- 500 a year, for a racing drone that flies over wet grass and gets knocked about.
- Job: hold the two rear motors out from the body.
- Datum: midway between the two body screws, x to the rear.
- Body: a flat plate underneath, reaching to about x = 6 and y = ±19. M3 screws come up through it at (0, ±13), with 5.5 mm nuts on top.
- A battery lead passes through the plate just ahead of x = -4.5, within 4 mm of the centre line. Control boards reach back to x = -11.5.
- Motors: axes upright at (46.5, ±79). Four M3 holes in a cross, 16 x 16 or 16 x 19 mm, and a 6 mm shaft end below.
- Loads: 16 N up at each motor, with at most 1 mm of rise in the arm; a 100 N upward knock at either.
- Mass for both sides: 22 g at most.

Each motor sits 80.7 mm from its screw, and one screw alone would let an arm swing. Both arms are therefore one V, joined by an 8 mm bridge whose front edge is at x = -4.5, clear of the lead.

Carbon-epoxy sheet, 5 mm thick and 50 GPa in bending, keeps it light and stiff. At 11 mm mean width the arm rises 16 x 80.7³ / (3 x 50,000 x 115) = 0.5 mm; at 4 mm thick it would rise almost 1 mm. The knock gives 167 MPa beside the screw hole, where 11.6 mm of width remains, against 550 MPa.

The arms taper from about 13 to 9 mm as the bending falls off. Large radii blend them into the bridge, and rounded heels bear on the plate ahead of the screws.

Three slots fit both motor bases, round a 6.5 mm shaft hole. The pad ends in a hook.

The V is drilled and routed from flat sheet, its fibres within 2 degrees of arms and bridge.

The model, in build123d:

```python
"""Rear arm pair."""

from build123d import *

M3_HOLE = 3.2
ARM_SCREW_HOLE = 3.1  # close, so that the arms have little play
LEAD_IN = 0.3  # chamfer at the mouths that the frame's screws enter
POST_Y = 13
ARM_T = 5
BRIDGE_W = 8  # on the centre line
REAR_PAIR = dict(motor=(46.5, 79), pad_angle=8.5, bridge_x=-0.5, heel=(-9, 17, 5))
CROTCH_Y, CROTCH_R = 11.5, 23  # the bridge's outer edge sweeps into the shank
INSTEP_Y, INSTEP_R = 5, 20  # its inner edge sweeps into the heel
PAD = [
    (10.5, -6.5, 55),  # back of the hook
    (20.5, 10, 2.5), (15.5, 12, 2.5),  # tip
    (11, 3.5, 9),  # throat
    (3.5, 4, 6), (0, 5.5, 5), (-3.5, 4.5, 6),  # swell round the shaft hole
    (-13.5, 4, 3.5), (-13, -1.5, 6),  # shoulder
    (-8.5, -12, 12),  # neck
]
SHAFT_HOLE = 6.5
MOTOR_CIRCLES = (16, 19)  # the 16 x 16 and 16 x 19 M3 bases of 22xx and 23xx motors
SLOT_ANGLES = (0, 180, 270)


def rounded(corners):
    """The face inside corners (x, y, radius)."""
    with BuildSketch(mode=Mode.PRIVATE) as sketch:
        with BuildLine():
            FilletPolyline([c[:2] for c in corners], radius=[c[2] for c in corners], close=True)
        make_face()
    face = sketch.face()
    return face if face.normal_at().Z > 0 else -face


def both_sides(points):
    """The points, then their mirror images across the centre line in reverse order."""
    return [*points, *[(x, -y, *rest) for x, y, *rest in reversed(points) if y]]


def pad_place(pair, side=1):
    x, y = pair["motor"]
    return Location((x, side * y), side * pair["pad_angle"])


def pair_outline(pair):
    inner, outer = pair["bridge_x"] - BRIDGE_W / 2, pair["bridge_x"] + BRIDGE_W / 2
    placed = [((pad_place(pair) * Pos(x, y)).position, r) for x, y, r in PAD]
    pad = [(p.X, p.Y, r) for p, r in placed]
    return rounded(both_sides([(outer, CROTCH_Y, CROTCH_R), *pad, pair["heel"], (inner, INSTEP_Y, INSTEP_R)]))


def motor_slots(pair, side):
    small, large = MOTOR_CIRCLES
    with BuildSketch(mode=Mode.PRIVATE) as sketch:
        with Locations([pad_place(pair, side) * Rot(Z=side * angle) * Pos((small + large) / 4, 0) for angle in SLOT_ANGLES]):
            SlotCenterToCenter((large - small) / 2, M3_HOLE)
    return sketch.sketch


def hole_rims(part, d):
    return part.edges().filter_by(GeomType.CIRCLE).filter_by(lambda e: e.is_closed and abs(e.radius - d / 2) < 0.001)


pair = REAR_PAIR

with BuildPart() as part:
    extrude(pair_outline(pair), ARM_T)
    for side in (1, -1):
        extrude(motor_slots(pair, side), ARM_T, mode=Mode.SUBTRACT)
    with Locations(both_sides([pair["motor"]])):
        Hole(SHAFT_HOLE / 2)
    with Locations(both_sides([(0, POST_Y)])):
        Hole(ARM_SCREW_HOLE / 2)
    chamfer(hole_rims(part, ARM_SCREW_HOLE).group_by(Axis.Z)[0], LEAD_IN)

result = part.part
```
